For a servo motor's rotor, 120,000 of these sheets a year are stacked into four packs, together 150 mm long, that carry magnets and pass up to 108 N m to the shaft. About the axis, the shaft is 49.95 mm across with an 8 mm key whose top lies at a radius of 28 mm; eight flat-backed magnets, 31 mm wide and 5.5 mm thick, surround each pack, with their outer faces on a 97.6 mm circle, and must be placed to 0.1 mm. Inertia should be low, and the stator's sheets leave 100 mm discs as scrap.

Magnets 5.5 mm thick inside a 97.6 mm circle put their flat seats 43.3 mm from the axis. Between the seats stand lips about 1 mm high, on a 94 mm circle. They leave 31.2 mm for each 31 mm magnet, so it is placed to 0.1 mm a side. At 94 mm the sheet also fits inside the stator's scrap disc, so M400-50A serves both. The quantity suits a progressive die.

Eight 12 mm holes on a 68 mm circle lower the inertia by about 0.0012 kg m² over the stack. They lie under the middle of each magnet, where the flux splits to both sides and little crosses.

The bore is 50 mm, a sliding fit. Its single keyway, 8.05 mm wide and reaching a radius of 28.3 mm, lies under a lip, between two holes. The sheet is then symmetrical about the keyway, and either face may go forward.

The part in FreeCAD (millimetres):

```python
"""Rotor lamination. It fits inside the slug from a stator lamination's bore."""

import FreeCAD as App
import Part
from FreeCAD import Vector

KEY_PLAY = 0.05
LAMINATION_T = 0.5
POLES = 8
ROTOR_FLATS = 86.6
ROTOR_BORE = 50
LIP_D, MAGNET_PLAY, PUNCH_R = 94, 0.2, 0.25  # the lips between the magnets' seats
LIGHTENING_D, LIGHTENING_CIRCLE = 12, 68
MAGNET_W = 31
MAGNET_T = 5.5
ROTOR_KEY = (8, 7, 32)
PACK_KEYWAY_DEPTH = 3.3

ORIGIN, Z = Vector(0, 0, 0), Vector(0, 0, 1)
POLE_ANGLES = [(i + 0.5) * 360 / POLES for i in range(POLES)]


def round_corners(shape):
    """Round all the upright edges to the punch's radius."""
    return shape.makeFillet(PUNCH_R, [e for e in shape.Edges if e.BoundBox.ZLength > LAMINATION_T / 2])


def rotor_outline():
    """Eight seats for the magnets, with lips between them."""
    # the cylinder's seam is turned into a seat, which cuts it away
    disc = Part.makeCylinder(LIP_D / 2, LAMINATION_T).rotated(ORIGIN, Z, POLE_ANGLES[0])
    width = MAGNET_W + MAGNET_PLAY
    seat = Part.makeBox(MAGNET_T, width, LAMINATION_T, Vector(ROTOR_FLATS / 2, -width / 2, 0))
    outline = disc.cut([seat.rotated(ORIGIN, Z, a) for a in POLE_ANGLES])
    return round_corners(outline)


def rotor_bore():
    """Its keyway lies under a lip, between two lightening holes, so either face may go forward."""
    # the cylinder's seam is turned into the keyway
    bore = Part.makeCylinder(ROTOR_BORE / 2, LAMINATION_T).rotated(ORIGIN, Z, -90)
    width = ROTOR_KEY[0] + KEY_PLAY
    keyway = Part.makeBox(width, 2 * PACK_KEYWAY_DEPTH, LAMINATION_T,
                          Vector(-width / 2, -ROTOR_BORE / 2 - PACK_KEYWAY_DEPTH, 0))
    return bore.fuse(round_corners(keyway)).removeSplitter()


outline, hole = rotor_outline(), rotor_bore()
lightening = Part.makeCylinder(LIGHTENING_D / 2, LAMINATION_T, Vector(LIGHTENING_CIRCLE / 2, 0, 0))
lamination = outline.cut([hole] + [lightening.rotated(ORIGIN, Z, a) for a in POLE_ANGLES])

result = lamination.removeSplitter()
Part.show(result)
```
